Please design the fixed, hollow carrier on which a driverless truck's drive wheel turns.

Measure from the gear case's face, outward toward the wheel. The case wall behind that face is 16 mm thick, with a 76 mm bore and six M8 threads on a 102 mm circle. The wheel shaft runs through your part in two tapered bearings, 35 × 62 × 18. One spans 32 to 50 mm outward; the other from 6 mm outward to 12 mm inside the wall. A 45 × 62 × 7 seal sits from 52 to 59 mm, and the shaft's own flange begins at 62.

The wheel's hub turns round all this with a 156 mm cavity. Its mid-plane is 42 mm out and carries up to 7 kN when braking. Grease stays in and dirt stays out. One per truck, 300 a year.

Everything here is round and shares one axis, so the part is turned from C45 in two chuckings, then drilled.

The bearing cups press into 61.98 mm seats, each against a shoulder of the 54 mm bore between them. The seal has the cup's outside diameter, so the outer seat simply runs on to the end and holds both.

An 80 mm body leaves 9 mm of wall round the outer cup; the pilot, which the case's bore limits, leaves 7 mm round the inner one. Bending is small: 7,000 N × 42 mm / 32,100 mm³ = 9 MPa. The bearings set the size, not the load.

The flange is 124 mm in diameter and 12 thick, 16 mm clear of the turning hub, with six 9 mm holes. A 75.96 mm pilot, 15 mm long, centres it in the case wall and also houses most of the inner cup. The outer end stops 60 mm from the case, 2 mm short of the shaft's flange.

CAD program (FreeCAD, mm):

```python
"""Spindle, drawn about z: z = 0 is the wheel's mid-plane, the gear case's face is at z = 42, and outward is -z."""

import math

import FreeCAD as App
import Part
from FreeCAD import Vector

CLEAR = {3: 3.4, 4: 4.5, 5: 5.5, 6: 6.6, 8: 9, 10: 11, 12: 13.5}
SLIP = 0.04
HOUSED = 0.02  # interference of a bearing's outer ring (N7)
CASE_Y = 42
SPINDLE_PCD = 102
SPINDLE_PILOT = 76


def polar(r, angle):
    return r * math.cos(math.radians(angle)), r * math.sin(math.radians(angle))


def circle_of(d, count):
    return [polar(d / 2, 360 * k / count) for k in range(count)]


def turned(profile):
    """Revolves (diameter, z) points about z."""
    points = [Vector(d / 2, 0, z) for d, z in profile]
    face = Part.Face(Part.makePolygon(points + points[:1]))
    return face.revolve(Vector(0, 0, 0), Vector(0, 0, 1), 360)


TAPER_Y = (-8, 36)
CUP_D = 62 - HOUSED
SPINDLE = [(54, 10), (CUP_D, 10), (CUP_D, -17.5), (63, -18), (78, -18), (80, -17), (80, 30), (124, 30), (124, CASE_Y), (SPINDLE_PILOT - SLIP, CASE_Y), (SPINDLE_PILOT - SLIP, 56), (74, 57), (63, 57), (CUP_D, 56.5), (CUP_D, TAPER_Y[1]), (54, TAPER_Y[1])]


def make_spindle():
    holes = [Part.makeCylinder(CLEAR[8] / 2, CASE_Y - 30, Vector(*p, 30)) for p in circle_of(SPINDLE_PCD, 6)]
    return turned(SPINDLE).cut(holes)


result = make_spindle()
Part.show(result)
```
